Seven cables and tubes, the thickest 8 mm, climb from a drag chain into a box on the side of a moving bridge. This part hangs under the box, carries the chain's bracket and shields the cables in front and on the outer side.

Datum: the box's lower front edge where it meets the bridge's upright; x outward, y rearward, z up.
- The box floor is at z = 0, with M5 threads at x = 45 and 90, y = 24.
- The cables enter the floor through a 48 mm hole at x = 75, y = 79. They come round from the front through the space next to the upright, which needs at least 20 mm.
- The chain bracket is a 2 mm steel plate, x = 23 to 111, with its front face at y = 6. Its top edge is at z = -110 and it runs on down. It is also screwed to the upright.
- The load is about 20 N down and 20 N along y as the bridge starts and stops.

One per bridge, 120 a year.

With loads of 20 N, this is a cover that also carries a bracket. One piece of 2 mm DC01 steel is laser-cut and bent twice.

The front sheet starts 23 mm from the upright, so the cables can come round its open inner edge. It hangs 145 mm down, which gives 35 mm of overlap for welding on the chain bracket behind it.

The top flange is 34 mm deep and lies against the box floor, with two 5.5 mm holes for the screws. The outer flange is 100 mm deep. It stiffens the sheet against the chain's push and pull, and shields the rising cables from knocks. Their hole spans y = 55 to 103, and the flange runs to y = 104; at 60 mm deep it would end at y = 64 and leave 39 of the hole's 48 mm open. It leans outward by 14 mm toward the bottom, and the lower outer corner is cut off at a slant.

At the top the inside of the outer flange is at x = 112, so the bracket, which ends at 111, fits beside it.

The model, in build123d:

```python
"""Cable duct. Lies on its front: x runs in toward the upright, y up and z rearward. The origin is the front's upper inner corner, at x = 23, y = 4, z = 0 from the brief's datum."""

from build123d import *

UP, DOWN, LEFT, RIGHT, FRONT, REAR = (Vector(v) for v in ((0, 0, 1), (0, 0, -1), (-1, 0, 0), (1, 0, 0), (0, -1, 0), (0, 1, 0)))
ON_BASE = (Align.CENTER, Align.CENTER, Align.MIN)
clearance = {3: 3.4, 4: 4.5, 5: 5.5, 6: 6.6, 8: 9, 10: 11}
bracket_t = 2
box_z0 = 960
duct_x0 = 433
duct_x1 = 524
duct_flare = 14
duct_z0 = 815
duct_depth = 100  # reaches past the cables' hole
duct_screw_xs = (455, 500)


def boss(d, points, way, length, mode=Mode.ADD):
    with Locations(*[Plane(origin=p, z_dir=way) for p in points]):
        Cylinder(d / 2, length, align=ON_BASE, mode=mode)


def drill(d, points, way, depth):
    boss(d, points, way, depth, Mode.SUBTRACT)


def outline(points, plane=Plane.XY, radius=0, rounded=None):
    """A polygon; radius rounds all its corners, or only those listed."""
    with BuildSketch(plane) as sketch:
        Polygon(*points, align=None)
        if radius:
            fillet([v for v in sketch.vertices() if any((Vector(v) - Vector(p)).length < 0.01 for p in rounded or points)], radius)
    return sketch.sketch


def flange(start, end, height, t):
    """Bends a flange up from the edge start-end of a sheet on z = 0 that lies to its left. Its outer face is 2 t beyond that edge."""
    along = Vector(end) - Vector(start)
    with BuildSketch(Plane(origin=start, x_dir=along.cross(UP), z_dir=-along)) as section:
        with BuildLine():
            Polyline((2 * t, 2 * t), (2 * t, height), (t, height), (t, 2 * t))
            RadiusArc((t, 2 * t), (0, t), t)
            Line((0, t), (0, 0))
            RadiusArc((0, 0), (2 * t, 2 * t), -2 * t)
        make_face()
    extrude(section.sketch, along.length, dir=along.normalized())


t, w, h = bracket_t, duct_x1 - duct_x0 - 2 * bracket_t, box_z0 - duct_z0
corners = [(0, -2 * t), (-w, -2 * t), (-w - duct_flare, 12 - h), (8 - w, -h), (0, -h)]
lean = (Vector(corners[2]) - Vector(corners[1])).normalized()
with BuildPart() as duct:
    extrude(outline(corners), t, dir=UP)
    flange(corners[0], (1 - w, -2 * t), 34, t)
    flange(Vector(corners[1]) + lean, corners[2], duct_depth, t)
    drill(clearance[5], [(duct_x0 - x, 0, 20) for x in duct_screw_xs], FRONT, t)

result = duct.part
```
